The last gear of a toy's drive is also the outer half of its slip clutch. It must drive the shaft up to about 0.085 N m and slip either way beyond that. Axial positions run along the shaft.

- Shaft: 6.8 mm round. A collar at 5.95 limits the gear on one side, and the ratchet's end at 1.85 on the other.
- Driving pinion: acetal, 10 teeth, module 0.5, 20°, shifted +0.3 module, 11.6 mm away, from 3.5 to 6.2. Ratio 3.6:1. A 14.4 mm wheel in one piece with it starts at 6.2 and passes over this gear's face.
- Acetal ratchet: 13.6 mm body with six sprung pawls at 60°, flanks 45°, from 0.05 to 1.85. Seated, they reach 7.65 mm radius and press in by 0.06 mm. From there they have room to be pushed in by another 1.5 mm, at 2.8 N/mm each.
- A 13.4 mm gear turns 16.1 mm away, from -1.5 to 1.5.
- Greased; 60,000 a year.

Ratio and pinion give 36 teeth. The gear is moulded in nylon, because the pinion and the ratchet that rub on it are acetal and unlike plastics wear each other less.

The teeth run from 2.6 to 5.9, so 2.4 mm are in mesh. Slip puts 0.085 / 0.009 = 9.4 N on them. They are slightly long, at 1.15 modules of addendum, to make up for play on the shaft.

A drum hangs below the teeth, with a 14 mm bore and 12 V notches. The pawls let go at 6 × 2.8 × 0.70 × 7 = 82 N mm, plus a little friction. Its 17.5 mm outside leaves about 0.7 mm to the neighbouring gear and 1 mm of wall behind each notch. A cone at the mouth closes the pawls as the ratchet is pushed in.

Nylon swells in damp, which loosens the clutch somewhat. A ring recess thins the web to 1.5 mm, and the gate sits in a dimple clear of the running face.

CAD program (build123d, mm):

```python
"""Output gear. Free on the shaft; its notched drum is the outer half of the slip clutch."""

import math
from build123d import *

WALL = 1.5
PIN_DRAFT = 0.6
GATE_DIMPLE_D, GATE_DIMPLE_DEEP = 1.8, 0.4  # sinks the pip of a pin gate
MODULE, PRESSURE, BACKLASH = 0.5, 20, 0.1
OUTPUT_TEETH = 36
WHEEL_SHIFT = -0.1
DEDENDUM = 1.35
OUTPUT_ADDENDUM = 1.15
LEAD = math.pi * MODULE
OUTPUT_FROM = 2.6
OUTPUT_TO = 5.9
OUTPUT_GATE = 7
DRUM_D, DRUM_BORE, DRUM_FROM, DRUM_FLOOR, NOTCHES = 17.5, 14, -2, 1.9, 12
PAWL_DEEP = 0.65
BLADE_THICK = 0.85
BLADE_GAP = 0.2
SHAFT_D = 6.8
JOURNAL_PLAY = 0.2


def polar(length, angle, start=(0, 0)):
    return start[0] + length * math.cos(math.radians(angle)), start[1] + length * math.sin(math.radians(angle))


def outline(corners, inset=0):
    """A polygon with rounded corners, moved in by inset."""
    with BuildSketch() as sketch:
        points = [corner[:2] for corner in corners]
        clockwise = sum((b[0] - a[0]) * (b[1] + a[1]) for a, b in zip(points, points[1:] + points[:1])) > 0
        Polygon(*(points[::-1] if clockwise else points), align=None)
        for x, y, *radius in corners:
            if any(radius):
                fillet(sketch.vertices().sort_by_distance((x, y, 0))[0], *radius)
        if inset:
            offset(amount=-inset, kind=Kind.INTERSECTION)
    return sketch.sketch


def across(sketch, plane, start, end):
    """A side profile drawn straight through, along the plane's normal."""
    with BuildPart() as part:
        extrude(plane.offset(start) * sketch, end - start, dir=plane.z_dir)
    return part.part


def turned(profile, at=(0, 0)):
    """Corners (radius, z, rounding) revolved about the upright through at."""
    with BuildPart() as part:
        revolve(Pos(*at) * (Plane.XZ * outline(profile)), Axis((*at, 0), (0, 0, 1)))
    return part.part


def stud(at, d, tip, root, taper=PIN_DRAFT, lead=0, edge=0, cove=0):
    """A round post or core pin, d across at its tip and wider toward its root. lead chamfers the tip; a negative one flares the root.
    edge rounds the tip, and cove blends the root into the wall that it stands on."""
    way, r = math.copysign(1, root - tip), d / 2
    wide = r + abs(root - tip) * math.tan(math.radians(taper))
    start = [(r - lead, tip), (r, tip + way * lead)] if lead > 0 else [(r, tip, edge)]
    end = [(wide, root + way * lead), (wide - lead, root)] if lead < 0 else [(wide, root, cove)]
    foot = [(wide + cove + 0.05, root), (wide, root + way * cove)] if cove else []
    return turned([(0, tip), *start, *end, *foot, (0, root + way * cove)], at)


def gate_dimple(radius, face):
    """A dimple on +x in the face at that height."""
    return stud((radius, 0), GATE_DIMPLE_D - 0.2, face - math.copysign(GATE_DIMPLE_DEEP, face), face, 14)


def teeth(count, shift, addendum):
    """An involute gear's outline, with a tooth on +x."""
    pressure, r = math.radians(PRESSURE), MODULE * count / 2
    base, tip, root = r * math.cos(pressure), r + MODULE * (addendum + shift), r - MODULE * (DEDENDUM - shift)
    thick = LEAD / 2 + 2 * shift * MODULE * math.tan(pressure) - BACKLASH / 2

    def flank(radius, angle, way):
        roll = math.acos(min(base / radius, 1))
        return polar(radius, angle + way * math.degrees(thick / (2 * r) + math.tan(pressure) - pressure - math.tan(roll) + roll))

    start, step = max(base, root), 360 / count
    with BuildLine() as tooth:
        for way in (-1, 1):
            ThreePointArc(*[flank(radius, 0, way) for radius in (start, start + 0.45 * (tip - start), tip)])
            if root < base:
                Line(flank(root, 0, way), flank(base, 0, way))
        ThreePointArc(flank(tip, 0, -1), (tip, 0), flank(tip, 0, 1))
        ThreePointArc(flank(root, 0, 1), polar(root, step / 2), flank(root, step, -1))
    with BuildSketch() as sketch:
        make_face([edge.rotate(Axis.Z, k * step) for k in range(count) for edge in tooth.edges()])
    return sketch.sketch


def toothed(count, shift, z0, z1, addendum=1):
    return across(teeth(count, shift, addendum), Plane.XY, z0, z1)


def ring_recess(inner, outer, floor, mouth):
    return turned([(inner, mouth), (outer, mouth), (outer - 0.1, floor), (inner + 0.1, floor)])


def pawl_outline(press, rounded):
    """A tooth on +x whose flanks meet 0.1 further out than PAWL_DEEP beyond the drum's bore."""
    root, point = DRUM_BORE / 2 - BLADE_GAP - BLADE_THICK / 2, DRUM_BORE / 2 + PAWL_DEEP + 0.1 + press
    return outline([(root, root - point), (point, 0, rounded), (root, point - root)])


bore, notch = DRUM_BORE / 2, pawl_outline(0, 0.1)
with BuildPart() as part:
    add(stud((0, 0), DRUM_D - 0.1, DRUM_FROM, OUTPUT_FROM))
    add(toothed(OUTPUT_TEETH, WHEEL_SHIFT, OUTPUT_FROM, OUTPUT_TO, OUTPUT_ADDENDUM))
    with BuildSketch(Plane.XY.offset(DRUM_FROM)):
        Circle(bore)
        with PolarLocations(0, NOTCHES):
            add(notch)
    extrude(amount=DRUM_FLOOR - DRUM_FROM, mode=Mode.SUBTRACT)
    add(turned([(0, DRUM_FROM), (bore + PAWL_DEEP + 0.1, DRUM_FROM), (bore - 0.1, DRUM_FROM + 1.2), (0, DRUM_FROM + 1.2)]), mode=Mode.SUBTRACT)
    add([ring_recess(SHAFT_D / 2 + 1.1, OUTPUT_GATE - GATE_DIMPLE_D / 2 - 0.3, DRUM_FLOOR + WALL, OUTPUT_TO), gate_dimple(OUTPUT_GATE, OUTPUT_TO)], mode=Mode.SUBTRACT)
    add(stud((0, 0), SHAFT_D + JOURNAL_PLAY, OUTPUT_TO, DRUM_FLOOR, 0), mode=Mode.SUBTRACT)

result = part.part
```
